A home robot charges by standing on a dock with two springs. Two of these parts carry the current from the springs to a circuit board inside.

Heights are above the floor on which the robot stands:
- the board's underside, where the part is soldered: 11.5 mm;
- the dock's spring meets it at 4.6 mm;
- on the way it passes a hole in the shell, 3.6 mm at its narrowest, 7.3 mm up.

The two stand 9 mm apart, and each has a circle of 7 mm free on the board. Each carries 2 A at 5 V. A spring can push with no more than half the robot's weight, 1.6 N. The tip is wiped at every docking, several times a day, and must keep a clean surface in household air. Needed: 200,000 a year.

It is a short pin that must conduct, solder well and wear slowly. At 200,000 a year I head it cold from brass wire: one blow rounds the tip, the next upsets the foot, and no metal is cut away.

The pin is 6.9 mm long, from the board at 11.5 mm down to 4.6 mm. Its 3 mm shank passes the shell's hole with 0.3 mm all round. 2 A over 7.1 mm² is 0.28 A/mm², so it stays cool. The tip's edge is rounded by 0.6 mm, so the spring slides on without catching.

The foot is 4.4 mm wide and 1 mm thick. It gives the solder 15 mm² to hold against the spring's push and sideways wiping. Gold over nickel keeps the tip from tarnishing.

The part in CadQuery (millimetres):

```python
"""Charging contact. z = 0 is the board's underside, 11.5 mm above the floor; the pin points down from it."""

import cadquery as cq

CONTACT_D = 3
CONTACT_TIP_R = 0.6
CONTACT_HEAD = (4.4, 1)
CONTACT_TIP_Z = 4.6  # above the floor, like BASE_Z; here the dock's spring meets the tip
BASE_Z = 11.5

contact = (
    cq.Workplane("XY")
    .circle(CONTACT_D / 2)
    .extrude(-(BASE_Z - CONTACT_TIP_Z))
    .faces("<Z")
    .edges()
    .fillet(CONTACT_TIP_R)
)
head = cq.Workplane("XY").circle(CONTACT_HEAD[0] / 2).extrude(-CONTACT_HEAD[1])

result = contact.union(head)
```
